A camera boom has to be joined to the head it swivels on. Take the boom's axis as datum, y across and z up.

The boom is a 70 mm square profile with M8 threads in its end at (±28, ±28). The head offers a flat face 96 mm wide and 76 mm high, square to the boom, with M6 threads at y = ±41.5 and z = -26, 0 and 26. The boom is 508 mm long. With camera and holding arm it loads the joint with about 20 N·m downward, and someone will lean on its end with 50 N sideways.

The joint must come apart with ordinary keys, and the two faces must meet without rocking. Five a year, indoors.

The two screw patterns don't match, so a plate goes between them: first onto the boom, then onto the head. It is milled from 6061-T6 in two set-ups, 96 x 76 mm like the head's face, and 10 mm thick.

The M8 screws enter from the head's side and are countersunk about 4.5 mm deep, so the plate lies flat on the head. The M6 screws enter from the boom's side. Their 10 mm heads clear the boom's flank by 41.5 - 5 - 35 = 1.5 mm, so a key reaches them with the boom in place.

Downward, the M8 pairs are 56 mm apart and take 20,000 / 56 / 2 = 180 N a screw. The outer M6 pairs, 52 mm apart, take 190 N. The sideways push adds 50 x 0.508 = 25 N·m, which the M6 rows share over 83 mm: about 300 N a row.

The tightest place is the 1.0 mm of metal between a countersink's rim and the plate's upper or lower edge; to the nearest M6 hole it is 1.4 mm.

CAD program (build123d, mm):

```python
"""Boom flange. Here x runs across and y up (the brief's y and z); z = 0 lies on the boom's end, z = 10 on the head."""

from build123d import *

CLEARANCE = {2: 2.4, 2.5: 2.9, 3: 3.4, 4: 4.5, 5: 5.5, 6: 6.6, 8: 9, 10: 11}  # ISO 273 medium
SUNK_HEAD = 2.24  # ISO 10642: head over thread diameter
BOOM_PORT = 28
BOOM_PORTS = [(sx * BOOM_PORT, sy * BOOM_PORT) for sx in (-1, 1) for sy in (-1, 1)]
HEAD_W = 96
HEAD_H = 76
FLANGE_T = 10
FLANGE_BOLT_Y = 41.5
FLANGE_BOLT_Z = (-26, 0, 26)
Z = Vector(0, 0, 1)
DOWN = (Align.CENTER, Align.CENTER, Align.MAX)


def facing(point, out, right=None):
    """A place whose z points the way out."""
    return Plane(origin=Vector(point), z_dir=Vector(out), x_dir=right and Vector(right)).location


def level(points, z):
    return [(x, y, z) for x, y in points]


def drill(points, out, d, depth):
    with Locations(*[facing(p, out) for p in points]):
        Cylinder(d / 2, depth, align=DOWN, mode=Mode.SUBTRACT)


def funnel(points, out, mouth, d):
    with Locations(*[facing(p, out) for p in points]):
        Cone(d / 2, mouth / 2, (mouth - d) / 2, align=DOWN, mode=Mode.SUBTRACT)


def countersink(points, out, m, depth):
    drill(points, out, CLEARANCE[m], depth)
    funnel(points, out, SUNK_HEAD * m, CLEARANCE[m])


def outline(corners, plane=Plane.XY):
    """A sketch through corners (x, y) or (x, y, radius)."""
    with BuildSketch(plane) as sketch:
        with BuildLine():
            Polyline(*[c[:2] for c in corners], close=True)
        make_face()
        for x, y, radius in (c for c in corners if len(c) > 2):
            fillet(sketch.vertices().sort_by_distance((x, y, 0))[0], radius)
    return sketch.sketch


def rounded(xs, ys, radius, z=0):
    return outline([(xs[0], ys[0], radius), (xs[1], ys[0], radius), (xs[1], ys[1], radius), (xs[0], ys[1], radius)], Plane.XY.offset(z))


FLANGE_BOLTS = [(side * FLANGE_BOLT_Y, z) for side in (-1, 1) for z in FLANGE_BOLT_Z]

with BuildPart() as flange:
    extrude(rounded((-HEAD_W / 2, HEAD_W / 2), (-HEAD_H / 2, HEAD_H / 2), 2), FLANGE_T)
    countersink(level(BOOM_PORTS, FLANGE_T), Z, 8, FLANGE_T)
    drill(level(FLANGE_BOLTS, FLANGE_T), Z, CLEARANCE[6], FLANGE_T)

result = flange.part
```
